- Boxes enter and leave a packing machine through openings in its guard panels. This part keeps hands from the moving suction cups inside.
- Datum: the panel's outer face, at belt level, on the centreline of the boxes.
- Boxes: two abreast, 401 mm wide together, 110 mm high.
- Nearest cup while a head is over the boxes: 401 mm behind the panel.
- ISO 13857: an opening up to 120 mm high must be at least 850 mm from the danger.
- Panel opening: 444 mm wide, from 10 mm below the belt to 120 above. M6 threads 238.5 mm either side of centre, 10 mm below and 95 mm above belt level.
- A neighbouring conveyor's end lies under this part.
- A coded switch with an M6 thread stands on top, 440 mm out on the centreline.
- Juice and washing. 40 a year.

Reach sets the length. The cups lie 401 mm behind the panel, so the mouth must be at least 449 mm in front of it. I make it 470. That holds only while the opening is no higher than 120 mm, so the inside is exactly 120 above the belt, 10 mm over the boxes. Inside width is 444, the same as the panel's opening, so no edge catches a box.

It is a folded hood of 1.5 mm stainless 304, light enough to hang from the panel and safe to wash. The sides reach 30 mm below belt level, to cover the edges of the conveyor underneath.

At the panel each side turns outward in a 30 mm flange with two 7.5 mm holes, so the screws stay outside the box path. A 6.6 mm hole in the roof takes the switch. Laser and brake need no tooling of their own.

The part in OpenSCAD (millimetres):

```openscad
/* Tunnel: y points up, and z outward from the panel. */

$fn = 96;
eps = 0.01;

SKIN = 1.5;
TUNNEL_L = 470;  // 870 from the cups, ISO 13857
TUNNEL_H = 120;
TUNNEL_SKIRT = 30;
TUNNEL_FLANGE = 30;
TUNNEL_SCREW_H = [-10, 95];
TUNNEL_SWITCH = 440;
PANE_HOLE = 7.5;
CONVEYOR_W = 444;
CLEAR_6 = 6.6;  // ISO 273 medium clearance hole
BOTH = [-1, 1];

TUNNEL_SCREWS = [
    for (k = BOTH, h = TUNNEL_SCREW_H)
        [k * (CONVEYOR_W + TUNNEL_FLANGE + 2 * SKIN) / 2, h]
];

half = CONVEYOR_W / 2;
root = 4;

function arc(centre, r, start, end, steps = $fn / 4) = [
    for (i = [0 : steps])
        let (a = start + (end - start) * i / steps)
            centre + r * [cos(a), sin(a)]
];

module drill(d, depth) {
    translate([0, 0, -eps])
        cylinder(d = d, h = depth + 2 * eps);
}

// Flange on the panel, with a square bend of inside radius SKIN
module flange() {
    bend = [half + 2 * SKIN, 2 * SKIN];
    top = TUNNEL_H - 4 * SKIN;
    translate([0, top, 0])
        rotate([90, 0, 0])
            linear_extrude(top + TUNNEL_SKIRT)
                polygon(concat(
                    [[half, root]],
                    arc(bend, 2 * SKIN, 180, 270),
                    [[half + TUNNEL_FLANGE, 0], [half + TUNNEL_FLANGE, SKIN]],
                    arc(bend, SKIN, 270, 180),
                    [[half + SKIN, root]]
                ));
}

// Walls and roof, folded from one sheet
module hood() {
    right = [half - SKIN, TUNNEL_H - SKIN];
    left = [-half + SKIN, TUNNEL_H - SKIN];
    translate([0, 0, root])
        linear_extrude(TUNNEL_L - root)
            polygon(concat(
                [[half + SKIN, -TUNNEL_SKIRT]],
                arc(right, 2 * SKIN, 0, 90),
                arc(left, 2 * SKIN, 90, 180),
                [[-half - SKIN, -TUNNEL_SKIRT], [-half, -TUNNEL_SKIRT]],
                arc(left, SKIN, 180, 90),
                arc(right, SKIN, 90, 0),
                [[half, -TUNNEL_SKIRT]]
            ));
}

difference() {
    union() {
        flange();
        mirror([1, 0, 0]) flange();
        hood();
    }
    for (p = TUNNEL_SCREWS)
        translate([p[0], p[1], 0])
            drill(PANE_HOLE, SKIN);
    translate([0, TUNNEL_H, TUNNEL_SWITCH])
        rotate([-90, 0, 0])
            drill(CLEAR_6, SKIN);
}
```
